- A mower's outer body floats on posts. This piece guides one post's foot, so that it moves 8 mm each way in x and in y but cannot turn.
- Datum: middle of the floor of a pocket in the chassis, which is glass-filled PP. The pocket is 40.2 mm in x, 39.5 mm in y and 6.2 mm deep.
- A plate covers the pocket, with a 32 mm round hole on the datum.
- The post is zinc-plated steel, 12 mm in diameter. Its foot lies on the pocket's floor: 18 mm square, 3 mm thick, corners 3 mm.
- Loads: 70 N upward when the mower is carried by its body; 120 N sideways at the end of travel.
- Some damp and dust; no lubrication in service.
- 80,000 a year.

Two straight guides at right angles give x and y without rotation: the piece slides along y in the pocket, and the foot slides along x inside the piece. Acetal runs dry against both steel and filled PP.

It is 39.4 mm across x, with 0.4 mm of play each side, and 23.4 mm along y, which leaves 8 mm of travel each way. The channel underneath is 18.6 mm wide, so the square foot cannot turn. The slot above is 12.8 mm wide and 28 mm long, and its ends stop the post after 8 mm. There 120 N presses on 12 × 2.8 mm, 3.6 MPa. The full 8 mm in x and in y can't be had together: on a diagonal the post meets the edge of the plate's hole first, 16 − 6 = 10 mm from the middle, or 7.1 mm in each. That still leaves at least 8 mm in every direction.

The roof overlaps the foot by 2.6 mm on each side and holds it down when the mower is carried. The piece's ends reach at least 3 mm under the cover plate at any position. It is a plain two-part moulding, parted at its top face.

The model, in CadQuery:

```python
"""Mount slider. Slides fore and aft in the chassis; the post's foot slides across in it."""

import cadquery as cq

DRAFT = 0.6  # usual draft of moulded faces, degrees
FLOAT = 8  # the shell's travel to each side, fore and aft, and upward
SLIDER_SIZE = (39.4, 23.4, 6)
POST_D = 12
FOOT_AF = 18
FOOT_T = 3


def oblong(width, length, radius):
    """A rounded rectangle about the origin, as a sketch."""
    return cq.Sketch().rect(width, length).vertices().fillet(radius)


length, width, high = SLIDER_SIZE

# the body narrows downward, the foot's pocket upward
body = (
    cq.Workplane("XY")
    .placeSketch(oblong(length, width, 1.5))
    .extrude(high, taper=DRAFT)
    .mirror("XY")
    .translate((0, 0, high))
)
pocket = (
    cq.Workplane("XY")
    .placeSketch(oblong(FOOT_AF + 2 * FLOAT + 0.8, FOOT_AF + 0.6, 2))
    .extrude(FOOT_T + 0.2, taper=DRAFT)
)
slot = (
    cq.Workplane("XY", origin=(0, 0, FOOT_T))
    .slot2D(2 * FLOAT - 0.8 + POST_D + 0.8, POST_D + 0.8)
    .extrude(high - FOOT_T)
)

result = body.cut(pocket).cut(slot)
```
